- Covers the left drive wheel of a warehouse robot, and comes off for wheel changes.
- Datum: y = 0 at the wheel's axle, −y forward; z from the floor; x from the robot's middle.
- Supports in the plane x = 298: M4 threads at y = −97 and 100, each at z = 48 and 170, and at y = −143, z = 34.
- The tyre's outer face is at x = 282.5.
- Two sensor barrels, 16 mm across, look out at y = −138.5 and −119.5, z = 49.
- Neighbours: bumper ends at y = −152; tail shell starts at y = 121; floor plate's underside at z = 25; a band above starts at z = 188.5.
- Above z = 91 the nose draws inward, from x = 295 there to x = 246 at z = 187. The wall over it starts at x = 300, y = −103 and runs in and forward, 30° from the x axis; the panel closes the gap below in line with it.
- Knocks from carts and feet. 300 a year.

Most of this cover is flat, and one bend closes the gap at the nose, so sheet does it without a tool. I choose 2 mm aluminium 5052, which bends without cracking and won't rust where feet chip the paint. It is laser-cut, bent, tumbled to take off sharp edges, and powder coated.

The flat face runs from y = −150 to 120 and from z = 25 to 187, clear of the bumper, the tail shell and the band, and flush with the floor plate's underside. Its inner face lies on the supports at x = 298, 15.5 mm outside the tyre. Five 4.5 mm holes take the M4 screws, and two 16.8 mm holes clear the sensor barrels by 0.4 mm all round.

Above the nose's crease the front edge leans back. From that slanting edge a triangular facet folds in by about 63°, the angle that brings it in line with the wall above. Its top edge runs level, under the band. The fold also stiffens the panel's free front edge.

The part in build123d (millimetres):

```python
"""Side panel left."""

from functools import cache
from math import atan, atan2, cos, degrees, hypot, radians, sin, tan
from build123d import *

SIDES = (1, -1)
CLEAR = {3: 3.4, 4: 4.5, 5: 5.5, 6: 6.6, 8: 9.0}
HALF_WIDTH = 300
CREASE_Z = 91
CROWN_Z = 187
PANEL_T, PANEL_FRONT, PANEL_TOP_FRONT, PANEL_REAR = 2, -150, -103, 120
NECK_WALLS = ((-1, PANEL_TOP_FRONT, 30, 305), (1, PANEL_REAR, 34, 310))  # end, y at the side, sweep, length
PANEL_CORNER = (-143, 34)
SONAR_Z = 49
SONAR_PITCH = 19
SONAR_D = 16
SONAR_SIDE_Y = -129
FLOOR_Z = 25
STAY_YS = (-97, 100)
STAY_SCREW_ZS = (48, 170)
HIGH = (Align.CENTER, Align.CENTER, Align.MAX)
CUT = Mode.SUBTRACT


def spots(points, way):
    """Places on a face, with z pointing out of it: holes go in there, and screws sit there."""
    return [Location(Plane(p, z_dir=way)) for p in points]


def beside(x, points, way=1):
    return spots([(x, y, z) for y, z in points], (way, 0, 0))


def bore(places, d, depth):
    with Locations(*places):
        Cylinder(d / 2, depth, align=HIGH, mode=CUT)


def rounded(corners):
    """A flat face through corners (x, y) or (x, y, radius)."""
    ends = []
    for k, c in enumerate(corners):
        p = Vector(*c[:2])
        a, b = ((Vector(*corners[i % len(corners)][:2]) - p).normalized() for i in (k - 1, k + 1))
        r, half = c[2] if len(c) > 2 else 0, radians(a.get_angle(b)) / 2
        ends.append((p + a * (r / tan(half)), p + (a + b).normalized() * (r / sin(half) - r), p + b * (r / tan(half))) if r else (p, None, p))
    edges = []
    for (start, mid, stop), following in zip(ends, ends[1:] + ends[:1]):
        edges += [Edge.make_three_point_arc(start, mid, stop)] if mid else []
        edges += [Edge.make_line(stop, following[0])] if (following[0] - stop).length > 1e-6 else []
    return Face(Wire(edges))


def profile(corners, mode=Mode.ADD):
    add(rounded(corners), mode=mode)


def fold(plane, a, b, t, r, angle):
    """Bends the sheet that lies on a plane up along its edge from a to b. Gives the flange's plane, with y pointing away from the bend."""
    a, b, lift = plane.from_local_coords(a), plane.from_local_coords(b), plane.z_dir
    axis = Axis(a + lift * (t + r), a - b)
    add(Solid.revolve(Face(Wire.make_polygon([a, b, b + lift * t, a + lift * t])), angle, axis))
    origin = axis.position + (b - axis.position).rotate(Axis((0, 0, 0), axis.direction), angle)
    return Plane(origin, x_dir=a - b, z_dir=lift.rotate(Axis((0, 0, 0), axis.direction), angle))


PANEL_SCREWS = [(y, z) for y in STAY_YS for z in STAY_SCREW_ZS]


@cache
def make_side_panel_left():
    face = Plane((HALF_WIDTH, 0, 0), x_dir=(0, -1, 0), z_dir=(-1, 0, 0))
    knee, top = (-PANEL_FRONT - 1, CREASE_Z + 6), (-PANEL_TOP_FRONT - 1, CROWN_Z - 1)
    rake = atan2(knee[0] - top[0], top[1] - knee[1])
    with BuildPart() as panel:
        with BuildSketch(face):
            profile([(-PANEL_REAR, FLOOR_Z, 2), (-PANEL_FRONT, FLOOR_Z, 2), (-PANEL_FRONT, CREASE_Z), knee, top, (top[0] - 2, CROWN_Z), (-PANEL_REAR, CROWN_Z, 2)])
        extrude(amount=PANEL_T)
        # the facet turns in toward the nose, in line with the neck
        facet = fold(face, knee, top, PANEL_T, PANEL_T, degrees(atan(1 / (tan(radians(NECK_WALLS[0][2])) * cos(rake)))))
        edge, reach = hypot(knee[0] - top[0], top[1] - knee[1]), 56
        with BuildSketch(facet):
            profile([(0, 0), (edge, 0), (edge, 2.5), (reach * facet.y_dir.Z / -facet.x_dir.Z, reach, 1)])
        extrude(amount=PANEL_T)
        bore(beside(HALF_WIDTH, [*PANEL_SCREWS, PANEL_CORNER]), CLEAR[4], PANEL_T)
        bore(beside(HALF_WIDTH, [(SONAR_SIDE_Y + s * SONAR_PITCH / 2, SONAR_Z) for s in SIDES]), SONAR_D + 0.8, PANEL_T)
    return panel.part


result = make_side_panel_left()
```
